- Covers a tilt and heading sensor on a climbing robot's deck, against knocks and ash.
- Datum: a point on the deck's top face; y runs up the wall.
- Sensor: foot 36 × 54 mm, body 20 mm high, centred at x 0, y −15.
- Deck: M3 threads right through its 4 mm, at x ±26, y −62 and y 25.
- Cable: 12 mm thick, leaving toward −x at y −46, 11 mm above the deck, through a rubber sleeve for a 15 mm hole, 8 mm long.
- Forty are needed each year.

Aluminium takes knocks that would crack a thin plastic cover. At 40 a year a block milled from below needs no tooling.

The hood is 63 × 138 × 28 mm. Its pocket, 42 × 126 × 25 mm, clears the sensor by 3 mm on each side and 5 mm above, and leaves a 3 mm roof. The long walls stay 10.5 mm thick for two reasons. The four M3 screws pass down inside them, so no bosses are needed, and the cable's rubber sleeve finds its full 8 mm of hole. The heads sink 3 mm into the top.

Corners are rounded by 6 mm and the upper edge is chamfered by 1.5 mm, so a rope or cable slides off. Powder coating protects the outside.

CAD program (build123d, mm):

```python
"""Sensor hood."""

from collections import namedtuple
from build123d import *

CLEARANCE = {2: 2.4, 2.5: 2.9, 3: 3.4, 4: 4.5, 5: 5.5, 6: 6.6, 8: 9}
HEAD = {2: 3.8, 2.5: 4.5, 3: 5.5, 4: 7, 5: 8.5, 6: 10}
SUNK_HEAD = 2.24  # ISO 10642, in diameters
DOWN = (0, 0, -1)
RIGHT = (1, 0, 0)
HOOD = (63, 138, 28)
HOOD_WALL = 3
HOOD_EDGE = 1.5
HOOD_SCREWS = [(x, y) for x in (-26, 26) for y in (-62, 25)]
GROMMETS = {"Base grommet": (13, 10.5, 12), "Hood grommet": (15, 12, 8), "Optics grommet": (10, 6, 5),  # hole, cable, length
            "Tool grommet": (10, 7.8, 12), "Lead grommet": (5, 3, 3.5)}
Drill = namedtuple("Drill", "at along d depth tap tap_depth sink seat seat_depth ream pitch", defaults=(0, 0, 0, 0, 0, False, 0))


def plain(points, d, depth, along=DOWN, ream=False):
    return [Drill(p, along, d, depth, ream=ream) for p in points]


def clear(points, m, depth, along=DOWN, sunk=False, seat=0):
    """Clearance holes: plain, countersunk, or counterbored to the depth of seat."""
    return [Drill(p, along, CLEARANCE[m], depth, sink=round(SUNK_HEAD * m, 2) * sunk, seat=seat and HEAD[m] + 0.5, seat_depth=seat) for p in points]


def drill(holes):
    """Cuts the holes in the part that is being built."""
    cutters = []
    for h in holes:
        plane = Plane(h.at, z_dir=h.along)
        cutters.append(Solid.make_cylinder(h.d / 2, h.depth, plane))
        if h.tap:
            cutters.append(Solid.make_cylinder(h.tap / 2, h.tap_depth, plane))
        if h.seat:
            cutters.append(Solid.make_cylinder(h.seat / 2, h.seat_depth, plane))
        if h.sink:
            tip = max(1, h.sink / 2 - h.depth)
            cutters.append(Solid.make_cone(h.sink / 2, tip, h.sink / 2 - tip, plane))
    add(cutters, mode=Mode.SUBTRACT)


def block(size, z0=0, radius=0, at=(0, 0), mode=Mode.ADD):
    """A block that stands on z0, with round upright edges, in the part that is being built."""
    with BuildSketch(Plane.XY.offset(z0)) as outline:
        with Locations(at):
            RectangleRounded(size[0], size[1], radius) if radius else Rectangle(size[0], size[1])
    extrude(outline.sketch, size[2], mode=mode)


HOOD_CABLE = (-HOOD[0] / 2, -46, 11)
HOOD_HOLES = clear([(*p, HOOD[2]) for p in HOOD_SCREWS], 3, HOOD[2], seat=3) + plain([HOOD_CABLE], GROMMETS["Hood grommet"][0], 11, RIGHT)

with BuildPart() as part:
    block(HOOD, radius=6)
    chamfer(part.faces().sort_by(Axis.Z)[-1].edges(), HOOD_EDGE)
    block((HOOD[0] - 21, HOOD[1] - 2 * HOOD_WALL - 6, HOOD[2] - HOOD_WALL), 0, 8, mode=Mode.SUBTRACT)
    drill(HOOD_HOLES)

result = part.part
```
